- Turns water or air pressure into movement for a dial gauge. A pin 2.6 mm beyond its free end must move about 3.1 mm at 2.5 MPa, without friction.
- Datum: gauge axis and the part's mid-plane, seen from the front, x right, y up.
- Fixed end: brass socket with a flat-oval pocket, 14.2 mm along the axis by 4.2 mm. Its floor is at x -3.5, y -36.3; it is about 4.6 mm deep and opens to the left, 15° upward. A 2 mm port enters the floor 5 mm behind mid-plane.
- Free end: points straight down into a brass cap with the same pocket, 4 mm deep, floor at x 36, y -4.
- Room between the ends: radii 31 to 48 mm, 8 mm either side of mid-plane.
- Works steadily at 1.9 MPa; surges of 3.25 MPa must leave no set.
- Water to 100 °C, rooms from -60 to +60 °C.
- 50,000 a year.

The pin has to move 3.1 mm with nothing rubbing, so the pressure itself must bend the part. A flattened tube curved into a C does that: pressure rounds the section and the curve opens.

A mean radius of 36 mm over 255° joins the two pockets. I estimate 3.8° of opening at 2.5 MPa. The pin is 46.9 mm from the point it turns about, so it moves 46.9 × 0.066 = 3.1 mm.

The tube is hard-drawn phosphor bronze, which is springy, stands water and solders to brass. It is rolled to its curve, then heat set so that it keeps its shape. With a 0.8 mm wall I estimate 343 MPa at the surge, against a yield of about 520 MPa. Both estimates are still to be tested.

Outside it measures 14 × 4 mm, leaving 0.1 mm all round for solder. The 2.4 mm high bore leaves the port open. The ends are straight for 6 and 4 mm, because a curved end would make the solder gap uneven.

The part in OpenSCAD (millimetres):

```openscad
// Bourdon tube.

$fn = 192;

TUBE_R = 36;
TUBE_W = 14;
TUBE_T = 4;
TUBE_WALL = 0.8;
TUBE_EDGE = 1.9;
TUBE_ROOT = 255;
TUBE_ARC = 255;  // 2.5 MPa opens the arc by 3.8 degrees
TUBE_LEAD = 6;
CAP_LAP = 4;
eps = 0.01;

module outline() {
    offset(r = TUBE_EDGE)
        square([TUBE_T - 2 * TUBE_EDGE, TUBE_W - 2 * TUBE_EDGE], center = true);
}

module section() {
    translate([TUBE_R, 0])
        difference() {
            outline();
            offset(delta = -TUBE_WALL) outline();
        }
}

// straight tube along y, ending at y = end
module straight(length, end) {
    translate([0, end, 0])
        rotate([90, 0, 0])
            linear_extrude(height = length) section();
}

union() {
    // lead
    rotate([0, 0, TUBE_ROOT])
        straight(TUBE_LEAD + eps, TUBE_LEAD);

    // coil
    rotate([0, 0, TUBE_ROOT - TUBE_ARC])
        rotate_extrude(angle = TUBE_ARC) section();

    // lap for the cap
    rotate([0, 0, TUBE_ROOT - TUBE_ARC])
        straight(CAP_LAP + eps, eps);
}
```
